Three slides in a positioning stage each need a plate that rides on four guide blocks and carries the next axis. Measure from its middle and the plane of the block tops. Blocks, 50 mm long and 42 wide, centre at ±45 mm along and ±56 across, each with two M5 threads 32 mm apart across. The nut bracket's top is 8.5 mm up, with M4 threads at ±8.5 along and ±17 across. Bearing blocks 54 mm wide, 6 mm up, must pass beneath. The top takes M6 screws on a 25 mm grid and 4 mm dowels, any two of (±37.5, ±50). A sensor flag hangs below on two M3 screws, at ±4.5 along and 38 to one side. Either side edge takes a chain bracket on two M4 screws, ±12.5 along and 11 mm up. Worst load: 350 N down, 56 N m across the rails and about 30 N m along them. 180 a year.

The tipping moment puts 56 / 0.112 = 500 N up on one rail and down on the other, so the plate has to be stiff across its width. It is milled from 6061-T6, 158 mm square and 18 mm thick, which covers the blocks with 2 mm to spare across.

A tunnel 58 mm wide and 8.5 mm deep runs along the underside. It clears the bearing blocks by 2 mm a side and 2.5 mm above, and its roof is the nut bracket's seat. The 9.5 mm left above it still gives an M6 screw more than one and a half diameters of thread.

The top has 21 M6 threads, with 20 M4 threads round the edge where M6 would sit too near the side. Eight grid places are left out around the block screws. Those heads sink 5.5 mm, so the next axis lies flat. All four dowel holes are reamed, so one plate serves all three slides.

The model, in CadQuery:

```python
"""Carriage. x runs along the rails; z counts from the slide's underside, 44 mm below the plane of the block tops."""

import cadquery as cq

BOTH = (-1, 1)
PITCH = {2.5: 0.45, 3: 0.5, 4: 0.7, 5: 0.8, 6: 1}
CLEARANCE = {2.5: 2.9, 3: 3.4, 4: 4.5, 5: 5.5, 6: 6.6}
COUNTERBORE = {2.5: 5.2, 3: 6, 4: 8, 5: 9.5, 6: 11}
DOWEL_TIGHT = 0.03
GRID = 25  # metric optical table: M6 at 25 mm
DOWEL_D = 4
STAGE_DOWELS = (1.5 * GRID, 2 * GRID)  # two of a carriage's four locate what it carries
EDGE_CHAMFER = 1


def four(a, b):
    return [(i * a, j * b) for i in BOTH for j in BOTH]


WIDTH = 158
HEIGHT = 62
EDGE = WIDTH / 2
SEAT_Z = 16
RAIL_Y = 56
BLOCK_X = 45
BLOCK_H = 28
BLOCK_BOLTS = 32
CARRIAGE_Z = SEAT_Z + BLOCK_H
TUNNEL_HALF, TUNNEL_Z = 29, 52.5  # clears the bearing blocks
FLAG_BOLTS = 9
FLAG_BOLT_Y = -38
STRAP_BOLT_X = 12.5
STRAP_BOLT_Z = 55
BLOCK_PATTERN = [(x, y + s * BLOCK_BOLTS / 2) for x, y in four(BLOCK_X, RAIL_Y) for s in BOTH]
NUT_PATTERN = four(8.5, 17)
GRID_PLACES = [(GRID * i, GRID * j) for i in range(-3, 4) for j in range(-3, 4) if abs(i) != 2 or abs(j) < 2]
CARRIAGE_GRID = [p for p in GRID_PLACES if max(abs(p[0]), abs(p[1])) < 3 * GRID]
CARRIAGE_RIM = [p for p in GRID_PLACES if p not in CARRIAGE_GRID]


def tap_pair(body, middle, out, spacing, size, depth):
    """Two blind tapped holes, spaced along x about their middle."""
    face = cq.Workplane(cq.Plane(origin=middle, xDir=(1, 0, 0), normal=out))
    points = [(s * spacing / 2, 0) for s in BOTH]
    return (
        body.copyWorkplane(face)
        .pushPoints(points)
        .hole(size, depth)
        .pushPoints(points)
        .hole(size - PITCH[size], depth + 2 * PITCH[size])
    )


def make_carriage():
    tunnel = (
        cq.Workplane("XY", origin=(0, 0, CARRIAGE_Z))
        .rect(WIDTH, 2 * TUNNEL_HALF)
        .extrude(TUNNEL_Z - CARRIAGE_Z)
    )
    body = (
        cq.Workplane("XY", origin=(0, 0, CARRIAGE_Z))
        .rect(WIDTH, WIDTH)
        .extrude(HEIGHT - CARRIAGE_Z)
        .cut(tunnel)
        .faces(">Z")
        .edges()
        .chamfer(EDGE_CHAMFER)
    )
    body = (
        body.copyWorkplane(cq.Workplane("XY", origin=(0, 0, HEIGHT)))
        # 25 mm grid
        .pushPoints(CARRIAGE_GRID)
        .hole(6)
        # grid at the edge
        .pushPoints(CARRIAGE_RIM)
        .hole(4)  # thread size
        # dowels
        .pushPoints(four(*STAGE_DOWELS))
        .hole(DOWEL_D - DOWEL_TIGHT)
        # guide blocks
        .pushPoints(BLOCK_PATTERN)
        .cboreHole(CLEARANCE[5], COUNTERBORE[5], 5.5)
        # nut bracket
        .pushPoints(NUT_PATTERN)
        .cboreHole(CLEARANCE[4], COUNTERBORE[4], 4.5)
    )
    # flag
    body = tap_pair(body, (0, FLAG_BOLT_Y, CARRIAGE_Z), (0, 0, -1), FLAG_BOLTS, 3, 6.5)
    # chain bracket
    for s in BOTH:
        body = tap_pair(body, (0, s * EDGE, STRAP_BOLT_Z), (0, s, 0), 2 * STRAP_BOLT_X, 4, 9)
    return body


result = make_carriage()
```
